Close a lathe turret's gear chamber and carry both its servos. Datum: main axis (x right, z up) and the grey-iron housing's rear face (y rearward), in mm.

- Housing: M10 at (89,126), (90,−84), (−104,−84), (−95,36), (−105,95); 8 mm dowels at (95,−69), (−118,22). Gear chamber's mouth: x −72 to 92, z −86 to 135, corner radius 52, widened by a 158 mm circle on the axis; and a 42 mm bore round the motor pinion.
- Gear-shaft bearings, fronts at y −6: 40 × 12 at (−21.15,85.10), 2.5 kN; 47 × 14 at (39.45,80.89), 3.4 kN.
- Index motor at (−73,120): spigot 110, M8 on 145, shaft 55 long, ending at y −25.
- On the axis: support tube 49, ending at y −28, four M6 and two 6 mm dowels on 38; sliding shaft bearing 52 × 15 from y −8; belt pulley 75 × 38, centred at y 38.
- Tool-motor plate at y 62, M8 at (−121,42), (−50,42), (44,45), (22,−84); second pulley at (−73.6,−31.3).
- Also at y 62: rear cover, M6 at (70,−78), (92,98), (6,106); switch bracket, M5 at (75.4,−52.3), (85.4,−52.3); belt-tension block, M5 at (51,−51), (51,−73).
- Breather: M10 × 1 at (47,115), seat at y 18.
- Tapped from above, 8 deep: M5 at x 36 and 51, y 36, z 145; M6 at x −45, y 12, z 185.
- Signal rod: 8 mm, at (80.4,−33.3).
- Terminal-box arm: M8 at x −142, y 50, z −60, −10, 20; 100 N push.
- Cross slide: z −100.

Oil inside, coolant outside. 200 yearly.

One sand casting joins the motor tower, belt room, bearing pad and tube boss. GJL-300 expands like the iron housing, so the gear centres stay matched when warm. The gear-bearing seats, dowel holes and tube socket are machined in one set-up.

The index motor's face lies 30 mm behind the joint, which puts the end of its 55 mm shaft at y −25. The two gear-bearing seats are blind, so oil cannot leave through them, and 0.3 mm deeper than their bearings for end play.

The tube enters a 10 mm deep socket and is screwed through a 12 mm wall. Behind it, the 52 mm bore runs 1 mm past the shaft bearing's front, so that bearing can slide as the shaft grows and shrinks.

The belt room is at least 89 mm wide at its mouth and leaves 5 mm between its floor and the pulley. A 6 mm hole drains it. O-ring grooves 1.5 mm deep seal the joint and the motor plate's face. The underside stays at least 2 mm above the slide. Outer walls have 1° of draft, cored pockets 2°.

CAD program (build123d, mm):

```python
"""Rear casing. Here y starts at the tool disc's front face: the housing's rear face, y 0 in the brief, lies at JOINT_Y."""

import math
from build123d import *

FIT = 0.03
PRESS = 0.02
DRAFT, POCKET_DRAFT, SPOT_FACE = 1, 2, 2  # on the castings' raw faces
DOWEL_L = {6: 20, 8: 20, 10: 24}
PITCH = {3: 0.5, 4: 0.7, 5: 0.8, 6: 1, 8: 1.25, 10: 1.5, 12: 1.75}
CLEAR = {3: 3.4, 4: 4.5, 5: 5.5, 6: 6.6, 8: 9, 10: 11}
SINK = {5: 9.5, 6: 11, 8: 14, 10: 17}
FACE_DEEP = 1.5
FACE_WIDE = 3
LEFT = (-1, 0, 0)
UP = (0, 0, 1)
DOWN = (0, 0, -1)
LEAD_IN = 0.8
B6203 = (17, 40, 12)
B6204 = (20, 47, 14)
B6304 = (20, 52, 15)
HALF_W = 104
JOINT_Y = 456
TOP_Z = 145
TOP_BEVEL = [(HALF_W, 128), (92, TOP_Z)]
CAST_R = 3
CHAMBER_R = 52
CHAMBER = (-72, 92, -86, 135)
GEAR_ROOM = 158
PLUG_PITCH = 1
PLUG_DEEP = 12
CASING_END_Y, TOWER_Y, SPLIT_X, SHELF_Z, CASING_FLOOR = 518, 486, -5, 52, -98
INDEX_AT = (-73, 120)
SERVO_SQ = 130
SERVO_PCD = 145
SERVO_SPIGOT = 110
CASING_X = INDEX_AT[0] - SERVO_SQ / 2
CASING_SCREWS, CASING_GRIP = [(89, 126), (90, -84), (-104, -84), (-95, 36), (-105, 95)], 13
CASING_POCKETS, CASING_POCKET_Y = [(18, 72, 68, 130), (67, 95, -14, 48)], 476  # cored: left, right, floor, roof
CASING_DOWELS = [(95, -69), (-118, 22)]
SEAL_LAND, SEAL_LOBE_AT, SEAL_LOBE_R = 4.5, (-80, 113), 41  # the joint's O-ring: from the gear chamber's edge, and round the motor pinion
BREATHER_AT, BREATHER_SEAT, SERVO_RECESS = (47, 115), 17, 7.5
CASING_PAD, TUBE_BOSS, TUBE_SOCKET, PINION_HOLE, BELT_ROOM = 40, 72, 10, 42, 90
BELT_BAY = (-50, 26, -66, 0)  # for a finger on the belt's lower span: left, right, floor, roof
BELT_SEAL_LAND, BELT_DRAIN_D, BELT_DRAIN_Y = 4, 6, 511  # the motor plate shuts the belt's room on an O-ring; the room drains at its lowest point
TOWER_Z, TOWER_BEVEL, TOWER_R, CORED_R = INDEX_AT[1] + SERVO_SQ / 2, 14, 10, 12
CASING_HOLES = [((36, 492, TOP_Z), 5, 8), ((51, 492, TOP_Z), 5, 8), ((-45, 468, TOWER_Z), 6, 8)]  # place, thread, depth
HOOD_SCREWS = [(70, -78), (92, 98), (6, 106)]
STAGE_1, STAGE_2, STAGE_3 = (1.25, 28, 72, 432, 16), (1.5, 18, 63, 409, 22), (2, 18, 72, 360, 28)
SECOND_SHAFT_ANGLE = 296
GEAR_BEARING_Y = 450
END_PLAY = 0.3
TUBE_END_Y = 428
TUBE_D, TUBE_ID, TUBE_PCD, TUBE_WALL = 49, 27, 38, 12
TAIL_BEARING_Y = 448
BELT_PITCH = 8
BELT_TEETH = 48
BELT_Y = 494
BELT_ANGLE = 157
PULLEY_TEETH = 28
PULLEY_W = 38
BELT_CENTRES, BELT_FLOOR_Y = (BELT_TEETH - PULLEY_TEETH) * BELT_PITCH / 2, BELT_Y - PULLEY_W / 2 - 5
PLATE_SCREWS = [(-121, 42), (-50, 42), (44, 45), (22, -84)]
JACK_X = 37
JACK_Z = -62
JACK_BAR = 12
JACK_GAP = 8
JACK_SCREWS = [(0, -11), (0, 11)]
ROD_D = 8
ROD_R = 87
ROD_ANGLE = 22.5
ROD_SEAL = (14, 4)
BRACKET_SCREWS = [(-5, 19), (5, 19)]
PAD_X, PAD_Y, PAD_EDGE, PAD_SLOPE, ARM_SCREWS = -142, 506, 12, 35, (-60, -10, 20)


def polar(r, angle):
    """x and z of a place in the turret."""
    return r * math.cos(math.radians(angle)), -r * math.sin(math.radians(angle))


def bearing_to(a, b):
    return math.degrees(math.atan2(a[1] - b[1], b[0] - a[0]))


def centres(stage):
    return stage[0] * (stage[1] + stage[2]) / 2


SECOND_AT = polar(centres(STAGE_3), SECOND_SHAFT_ANGLE)
GEAR_SPAN = math.dist(INDEX_AT, SECOND_AT)
GEAR_KNEE = math.degrees(math.acos((centres(STAGE_1) ** 2 + GEAR_SPAN**2 - centres(STAGE_2) ** 2) / (2 * centres(STAGE_1) * GEAR_SPAN)))
FIRST_AT = tuple(a + b for a, b in zip(INDEX_AT, polar(centres(STAGE_1), bearing_to(INDEX_AT, SECOND_AT) + GEAR_KNEE)))
GEAR_BEARINGS = [(FIRST_AT, B6203), (SECOND_AT, B6204)]
TOOL_AT, ROD_AT, JACK_AT = polar(BELT_CENTRES, BELT_ANGLE), polar(ROD_R, ROD_ANGLE), (JACK_X + JACK_GAP + JACK_BAR / 2, JACK_Z)


def spot(at, out):
    """A place on a face, its z pointing out of the metal."""
    return Plane(at, z_dir=out).location


def lying(y, x=0, z=0, turn=0):
    """Lays a round piece along the turret's y."""
    return Pos(x, y, z) * Rot(-90, 0, 0) * Rot(0, 0, turn)


def circle(pcd, count, start=0, z=0, out=DOWN):
    """Places on a bolt circle of a round piece; DOWN is its front."""
    return [Rot(0, 0, start + 360 * k / count) * spot((pcd / 2, 0, z), out) for k in range(count)]


def sunk(places, depth):
    return [place * Pos(0, 0, -depth) for place in places]


FLIP = Rot(180, 0, 0)
TUBE_BOLTS = (TUBE_PCD, 4, 45)
TUBE_DOWELS = (TUBE_PCD, 2, 0)
SERVO_BOLTS = (SERVO_PCD, 4, 45)
CASING_TAPS = [  # in the rear face: places, thread, depth
    ([lying(CASING_END_Y, *at) for at in PLATE_SCREWS], 8, 14), ([lying(CASING_END_Y, *at) for at in HOOD_SCREWS], 6, 14),
    ([lying(CASING_END_Y, *seat) * Pos(at) for seat, screws in ((ROD_AT, BRACKET_SCREWS), (JACK_AT, JACK_SCREWS)) for at in screws], 5, 11),
]
BREATHER_HOLE = lying(CASING_POCKET_Y - SPOT_FACE, *BREATHER_AT)
PAD_TAPS = ([spot((PAD_X, PAD_Y, z), LEFT) for z in ARM_SCREWS], 8, 14)
SERVO_TAPS = ([lying(TOWER_Y, *INDEX_AT) * place for place in circle(*SERVO_BOLTS, out=UP)], 8, 15)
BELT_DRAIN = ([spot((TOOL_AT[0], BELT_DRAIN_Y, CASING_FLOOR), DOWN)], (BELT_DRAIN_D, TOOL_AT[1] - BELT_ROOM / 2 - CASING_FLOOR + 2))


def turned(*rows, mode=Mode.ADD):
    """Revolves a closed half section of (diameter, z) about z; a third number chamfers that corner, or rounds it if negative."""
    at, edges, points = [Vector(row[0] / 2, row[1]) for row in rows], [sum(row[2:]) for row in rows], []
    for k, edge in enumerate(edges):
        points += [at[k] + (at[n % len(at)] - at[k]).normalized() * edge for n in (k - 1, k + 1)] if edge > 0 else [at[k]]
    with BuildSketch(Plane.XZ) as half:
        Polygon(*points, align=None)
        for corner, edge in zip(at, edges):
            if edge < 0:
                fillet(half.vertices().sort_by_distance(corner)[0], -edge)
    return revolve(half.sketch, Axis.Z, mode=mode)


def seal_track(face):
    """The groove of an O-ring that runs round a face."""
    outer, inner = [offset(face, side * FACE_WIDE / 2, mode=Mode.PRIVATE) for side in (1, -1)]
    return outer - inner


def drill(places, *steps, point=True):
    """Stepped holes of (diameter, depth); the last step ends in the drill's point."""
    rows, top = [(0, 0)], 0
    for d, depth in steps:
        rows, top = rows + [(d, -top), (d, -depth)], depth
    tool = turned(*rows, (0, -top - 0.3 * steps[-1][0] * point), mode=Mode.PRIVATE)
    add([place * tool for place in places], mode=Mode.SUBTRACT)


def bore(places, *steps):
    drill(places, *steps, point=False)


def tap(places, d, depth):
    drill(places, (d, depth), (round(d - PITCH[d] + 0.01, 1), depth + 3 * PITCH[d]))


def dowel_holes(places, d, under=PRESS):
    drill(places, (d - under, DOWEL_L[d] / 2 + 0.5))


def lead_in(places, d, edge=LEAD_IN):
    """Chamfers a bore's mouth, for an O-ring or to break its edge."""
    add([place * turned((0, 0), (d + 2 * edge, 0), (d - 2, -edge - 1), (0, -edge - 1), mode=Mode.PRIVATE) for place in places], mode=Mode.SUBTRACT)


def counterbore(places, d, sink, depth, radius=0):
    tool = turned((0, 0), (SINK[d], 0), (SINK[d], -sink, -radius), (CLEAR[d], -sink), (CLEAR[d], -depth), (0, -depth), mode=Mode.PRIVATE)
    add([place * tool for place in places], mode=Mode.SUBTRACT)


def drawn(sketch, length, draft=0, mode=Mode.ADD):
    """Extrudes a sketch along y."""
    return extrude([face if face.normal_at().Y * length > 0 else -face for face in sketch.faces()], abs(length), taper=draft, mode=mode)


def block(outline, y0, y1, radius=0, mode=Mode.ADD, draft=0):
    """An outline of (x, z), drawn along y; with draft it narrows on the way."""
    with BuildSketch(Plane.XZ.offset(-y0)) as section:
        Polygon(*outline, align=None)
        if radius:
            fillet(section.vertices(), radius)
    return drawn(section.sketch, y1 - y0, draft, mode)


def oblong(x0, x1, z0, z1):
    return [(x0, z0), (x1, z0), (x1, z1), (x0, z1)]


def belt_room():
    with BuildSketch(Plane.XZ.offset(-CASING_END_Y)) as room:
        Polygon(*oblong(*BELT_BAY), align=None)
        with Locations(polar(BELT_CENTRES / 2, BELT_ANGLE)):
            SlotCenterToCenter(BELT_CENTRES, BELT_ROOM, rotation=-BELT_ANGLE)
        fillet([at for at in room.vertices() if round(at.X) == BELT_BAY[1] or round(at.Y) == BELT_BAY[2]], CORED_R)
    return room.sketch


def belt_sealed_face():
    """What the O-ring under the motor plate runs round."""
    return offset(belt_room(), BELT_SEAL_LAND, mode=Mode.PRIVATE)


def casing_casting(stock=0):
    """Parted at the joint face; stock lies on the faces that are machined."""
    left, right, eave, beyond = CASING_X, CASING_X + SERVO_SQ, TOWER_Z - TOWER_BEVEL, CASING_END_Y + 5
    flank = [(x, PAD_EDGE + (x - PAD_X) / math.tan(math.radians(PAD_SLOPE))) for x in (PAD_X - 1.5 - stock, left + 5)]
    outlines = [
        ([(left, CASING_FLOOR), (HALF_W, CASING_FLOOR), *TOP_BEVEL, (left, TOP_Z)], CAST_R),
        ([(left, 0), (right, 0), (right, eave), (right - TOWER_BEVEL, TOWER_Z), (left + TOWER_BEVEL, TOWER_Z), (left, eave)], TOWER_R),  # motor tower
        ([(x, ARM_SCREWS[0] - z) for x, z in flank] + [(x, ARM_SCREWS[-1] + z) for x, z in flank[::-1]], 0),  # pad for the box arm
    ]
    with BuildPart() as casting:
        for y in (CASING_END_Y + stock, JOINT_Y - stock) if stock else (CASING_END_Y,):
            with BuildPart() as half:
                for outline, radius in outlines:
                    block(outline, JOINT_Y, y, radius, draft=DRAFT)
                fillet(half.edges().filter_by(Plane.XZ, reverse=True).sort_by_distance((right, JOINT_Y, TOP_Z))[0], CAST_R)
        with BuildPart(mode=Mode.SUBTRACT) as sand:  # the index motor's room
            block(oblong(left - 20, SPLIT_X + 0.5, SHELF_Z - 0.5, TOWER_Z + 20), beyond, TOWER_Y + stock, CORED_R, draft=DRAFT)
            if stock:
                fillet(sand.edges().group_by(Axis.Y)[0], CAST_R)

        # Pockets, the bearings' pad and the support tube's boss
        for pocket in CASING_POCKETS:
            with BuildPart(mode=Mode.SUBTRACT) as sand:
                block(oblong(*pocket), beyond, CASING_POCKET_Y, CORED_R, draft=POCKET_DRAFT)
                fillet(sand.edges().group_by(Axis.Y)[0], CAST_R)
        with BuildPart(mode=Mode.SUBTRACT) as sand:
            drawn(Pos(0, beyond - CASING_END_Y) * belt_room(), BELT_FLOOR_Y - beyond, POCKET_DRAFT)
            fillet(sand.edges().group_by(Axis.Y)[0], CAST_R)
        with BuildSketch(Plane.XZ.offset(-JOINT_Y)) as pad:
            Polygon((0, 0), SECOND_AT, FIRST_AT, align=None)
            offset(amount=CASING_PAD + stock)
        drawn(pad.sketch, GEAR_BEARING_Y - JOINT_Y, DRAFT if stock else 0)
        if stock:
            fillet(casting.faces().sort_by_distance((0, JOINT_Y - stock, CHAMBER[2]))[0].inner_wires()[0].edges(), CAST_R - 0.5)
        with BuildSketch(lying(GEAR_BEARING_Y)) as boss:
            Circle(TUBE_BOSS / 2)
        drawn(boss.sketch, TUBE_END_Y - TUBE_SOCKET - GEAR_BEARING_Y, POCKET_DRAFT)
        fillet(casting.edges().sort_by_distance((0, GEAR_BEARING_Y, TUBE_BOSS / 2))[0], CAST_R)
    return casting.part


def sealed_face():
    """What the O-ring in the joint face runs round."""
    left, right, floor, roof = -GEAR_ROOM / 2, *CHAMBER[1:]
    with BuildSketch(Plane.XZ.offset(-JOINT_Y)) as face:
        Polygon(*oblong(left - SEAL_LAND, right + SEAL_LAND, floor - SEAL_LAND, roof + SEAL_LAND), align=None)
        fillet(face.vertices(), CHAMBER_R + SEAL_LAND)
        with Locations(Pos(SEAL_LOBE_AT)):
            Circle(SEAL_LOBE_R)
        fillet(face.vertices().sort_by_distance(SEAL_LOBE_AT)[:2], 10)
    return face.sketch


deep = CASING_END_Y - JOINT_Y
with BuildPart() as casing:
    add(casing_casting())
    split(bisect_by=Plane.YZ.offset(PAD_X))
    for at, d, depth in CASING_HOLES:
        tap([Pos(at)], d, depth)

    # Seats and holes
    for at, (d, outside, width) in GEAR_BEARINGS:
        bore([lying(GEAR_BEARING_Y, *at) * FLIP], (outside, width + END_PLAY), (outside - 6, width + 1.5))
    bore([lying(TOWER_Y, *INDEX_AT)], (SERVO_SPIGOT, SERVO_RECESS), (PINION_HOLE, TOWER_Y - JOINT_Y))
    bore([lying(CASING_END_Y)], (B6304[1], CASING_END_Y - TAIL_BEARING_Y + 1), (TUBE_D, CASING_END_Y - TUBE_END_Y - TUBE_WALL), (TUBE_ID, CASING_END_Y - TUBE_END_Y))
    bore([lying(TUBE_END_Y)], (TUBE_D, TUBE_SOCKET))
    lead_in([lying(TUBE_END_Y - TUBE_SOCKET) * FLIP], TUBE_D)
    bore(sunk([BREATHER_HOLE], -SPOT_FACE), (BREATHER_SEAT, SPOT_FACE))
    bore([BREATHER_HOLE], (10, PLUG_DEEP), (10 - PLUG_PITCH, CASING_POCKET_Y - GEAR_BEARING_Y))  # M10 x 1
    drawn(seal_track(sealed_face()), FACE_DEEP, mode=Mode.SUBTRACT)
    drawn(seal_track(belt_sealed_face()), -FACE_DEEP, mode=Mode.SUBTRACT)
    bore(*BELT_DRAIN)
    bore([lying(TUBE_END_Y) * place for place in circle(*TUBE_BOLTS)], (CLEAR[6], TUBE_WALL))
    bore([lying(TUBE_END_Y) * place for place in circle(*TUBE_DOWELS)], (6 + FIT, TUBE_WALL))
    bore([lying(CASING_END_Y, *ROD_AT)], ROD_SEAL, (ROD_D + 0.2, deep))
    counterbore([lying(CASING_END_Y, *at) for at in CASING_SCREWS], 10, deep - CASING_GRIP, deep)
    dowel_holes([lying(JOINT_Y, *at) * FLIP for at in CASING_DOWELS], 8, under=-FIT)
    for holes in (*CASING_TAPS, SERVO_TAPS, PAD_TAPS):
        tap(*holes)

result = casing.part
```
